The base ties a pipette's nose to the counter and frame above it. Sizes in mm, heights from the handle floor beneath, y rearward from the plunger axis.

- Floor: 1.8 screws at x ±8.8; a Ø13.5 hole.
- Nose holder: M13x1, from −11 to −3.5.
- Nose: Ø9.6 sleeve slides inside, top between 2.8 and 5.8; its flange then strikes at −11. A sprung Ø9.5 disc bears upward at 7.
- Plunger rod: Ø3.5, slides through.
- Counter: Ø5 arbor from 8.3, Ø15 drums above 10.1, read from the front; Ø1.2 gear axle at y 8.4, from 6 up.
- Click spring: 0.4 thick, lies at 37 under the frame's feet; shares the frame's screws, with Ø1.25 locating holes in line with the frame's.
- Frame: feet at 37.4; 1.8 screws at x ±10.1; Ø1.3 locating holes at (±10.8, 2.5).
- Ejector rods: Ø2 at (±8.5, −5.2); clips land at 10.
- Rear cover: ears at x ±4.5, y 9.7, need backing.
- Bezel, in front: its rails, 5.6 to 7.9 to each side, reach back to y −7.2.

Loads: 50 N up on the nose, 0.3 N·m from the frame. Handle bore: 22.9 wide at the floor, 25.2 at 31. Steam at 121 °C; 60,000 yearly.

Nose, arbor, axle and frame must all line up, so one piece locates them. Injection moulding gives every seat in one shot, and PPS-GF40 stays stiff in steam.

The lower spigot carries the holder's thread outside and guides the nose inside. Its bore narrows from 10.0 mm at the mouth to 9.65 mm at the disc's seat, which is mould draft. The sleeve's top therefore has only 0.14 mm of play at rest. At the thread root the wall is about 0.87 mm, and 50 N / 30 mm² gives 1.7 MPa.

Above the 2 mm plate only two side posts remain, so the drums can be read in front and the gears have room behind. The posts' sides lean 3° because the mould's halves shut on each other there. The frame's torque puts 300 / 20.2 = 15 N on each post. Over 27 mm that bends its foot with about 10 MPa.

Pegs of 1.2 mm on the posts locate the frame, and the screws only clamp it. The axle is pressed into a 1.19 mm hole, 4 mm deep.

The part in CadQuery (millimetres):

```python
"""Base. Z counts from the pipette tip's point: the brief's height 0, the top of the handle floor, is FOOT_Z = 142."""

from math import atan2, degrees, hypot, radians, tan
import cadquery as cq

DRAFT = 0.6
PLAY = 0.1
FOOT_Z = 142
FLOOR_Z = 139.5
RAIL_Y = -7.2
COVER_W = 9
EAR_Y = 9.7
CEILING_Z = 149
PLATE_Z = 150
SHELF_Z = 152
POST_Z = 179
DECK_Z = 183
BASE_R = 11.3
BASE_TOP_R = 12.25
SPIGOT_Z = 131
SPIGOT_D = 13
SPIGOT_THREAD = 7.5
GUIDE_D = 9.6
POST_X = 10.1
BOSS_X = 8.8
POST_BACK, POST_FRONT, POST_LEAN = 3.6, -2, 3  # the mould's halves shut on each other along the posts' leaning sides
POST_SPREAD = (POST_Z - SHELF_Z) * tan(radians(POST_LEAN))
POST_SIDE = [(POST_BACK + POST_SPREAD, SHELF_Z), (POST_BACK, POST_Z), (POST_FRONT, POST_Z), (POST_FRONT - POST_SPREAD, SHELF_Z)]
PEG_X, PEG_Y, PEG_D, PEG_H = 10.8, 2.5, 1.2, 2.4  # pegs locate the click spring and the frame
SCREW_L = 9.5
PILOT_D = 1.55
PASS_D = 3.7
WHEEL_H = 5.6
AXLE_Y = 8.4
AXLE_D = 1.2
AXLE_Z = 148
AXLE_GRIP = 0.01
LAND = 0.1
ARBOR_D = 5
ARBOR_Z = 150.3
THRUST_D, GATE_TRACK_W, GATE_TRACK_DEEP = 6.2, 1.4, 0.6  # each wheel's gate mark runs in a groove round the thrust ring below
WHEEL_Z = [SHELF_Z + LAND + k * WHEEL_H for k in range(3)]  # hundreds, tens, units
PUSH_X = 8.5
PUSH_Y = -5.2
PUSH_D = 2
CONE_GIVE = 3
DISC_T = 1
GUIDE_Z = CEILING_Z - DISC_T - CONE_GIVE - 2 * PLAY


def both(body, x, y=0, z=0):
    return body.translate((x, y, z)).union(body.translate((-x, y, z)))


def turned(*outline):
    """Revolves an outline of (radius, height) corners about Z."""
    return cq.Workplane("XZ").polyline(outline).close().revolve(360, (0, 0, 0), (0, 1, 0))


def post(d, z0, z1, draft=DRAFT):
    """A round of diameter d at z0 that narrows toward z1."""
    end_r = d / 2 - abs(z1 - z0) * tan(radians(draft))
    return turned((0, z0), (d / 2, z0), (end_r, z1), (0, z1))


def block(width, y0, y1, z0, z1):
    return cq.Workplane("XY").box(width, y1 - y0, z1 - z0, centered=(True, False, False)).translate((0, y0, z0))


def thrust_ring(body, z):
    """The ring on which a counter wheel rides at z, and round it the groove for that wheel's gate mark."""
    inner, outer, floor = THRUST_D / 2, THRUST_D / 2 + GATE_TRACK_W, z - GATE_TRACK_DEEP
    return (
        body.union(post(THRUST_D, z - LAND, z, draft=0))
        .cut(turned((inner, floor), (outer, floor), (outer, z), (inner, z)))
    )


mouth_d = GUIDE_D + 0.14 + 2 * (GUIDE_Z - SPIGOT_Z) * tan(radians(DRAFT))
base = turned((0, PLATE_Z), (BASE_R, PLATE_Z), (BASE_TOP_R, POST_Z), (8.1, POST_Z), (7.8, SHELF_Z), (0, SHELF_Z))

# two posts remain of the cup
base = base.intersect(
    cq.Workplane("YZ")
    .polyline([(-15, PLATE_Z), (15, PLATE_Z), (15, SHELF_Z), *POST_SIDE, (-15, SHELF_Z)])
    .close()
    .extrude(15, both=True)
)
base = base.cut(block(30, -15, RAIL_Y + PLAY, PLATE_Z, SHELF_Z))

# the rods' clips land round these slots
slot_w = PUSH_D + 0.3
slot_l = 2 * hypot(PUSH_X * 0.2, PUSH_Y * 0.3) + slot_w
slot_angle = degrees(atan2(PUSH_Y * 0.3, PUSH_X * 0.2))
for side in (1, -1):
    base = base.cut(
        cq.Workplane("XY", origin=(side * PUSH_X * 1.2, PUSH_Y * 1.3, PLATE_Z))
        .slot2D(slot_l, slot_w, side * slot_angle)
        .extrude(SHELF_Z - PLATE_Z)
    )

# these edges back the rear cover
base = base.cut(both(block(4.4, EAR_Y - PLAY, 15, PLATE_Z, SHELF_Z), COVER_W / 2 + 1))
base = thrust_ring(base, WHEEL_Z[0])

base = (
    base.union(post(SPIGOT_D + 0.4, PLATE_Z, SPIGOT_Z + SPIGOT_THREAD))
    .union(post(SPIGOT_D, SPIGOT_Z, SPIGOT_Z + SPIGOT_THREAD, draft=0))
    .union(both(post(4.7, PLATE_Z, FOOT_Z), BOSS_X))
    .union(both(post(PEG_D, POST_Z, POST_Z + PEG_H - 0.6, draft=0), PEG_X, PEG_Y))
    .union(both(post(PEG_D, POST_Z + PEG_H - 0.6, POST_Z + PEG_H, draft=15), PEG_X, PEG_Y))
)
base = base.union(
    cq.Workplane("XY", origin=(0, 0, PLATE_Z))
    .rect(2 * BOSS_X, 3)
    .extrude(FOOT_Z - PLATE_Z, taper=DRAFT)
)
base = base.union(
    cq.Workplane("XY", origin=(0, AXLE_Y - 1.2, PLATE_Z))
    .slot2D(5.6, 3.2, 90)
    .extrude(AXLE_Z - 1.2 - PLATE_Z, taper=DRAFT)
)

base = (
    base.cut(post(mouth_d, SPIGOT_Z, CEILING_Z))
    .cut(post(PASS_D, CEILING_Z, ARBOR_Z, draft=0))
    .cut(post(ARBOR_D + PLAY, ARBOR_Z, WHEEL_Z[0], draft=0))
    .cut(both(post(PILOT_D, FOOT_Z, FLOOR_Z + SCREW_L + 0.8, draft=0), BOSS_X))
    .cut(both(post(PILOT_D, DECK_Z - SCREW_L - 0.8, POST_Z, draft=0), POST_X))
    .cut(post(AXLE_D - AXLE_GRIP, AXLE_Z, SHELF_Z, draft=0).translate((0, AXLE_Y, 0)))
)

result = base
```
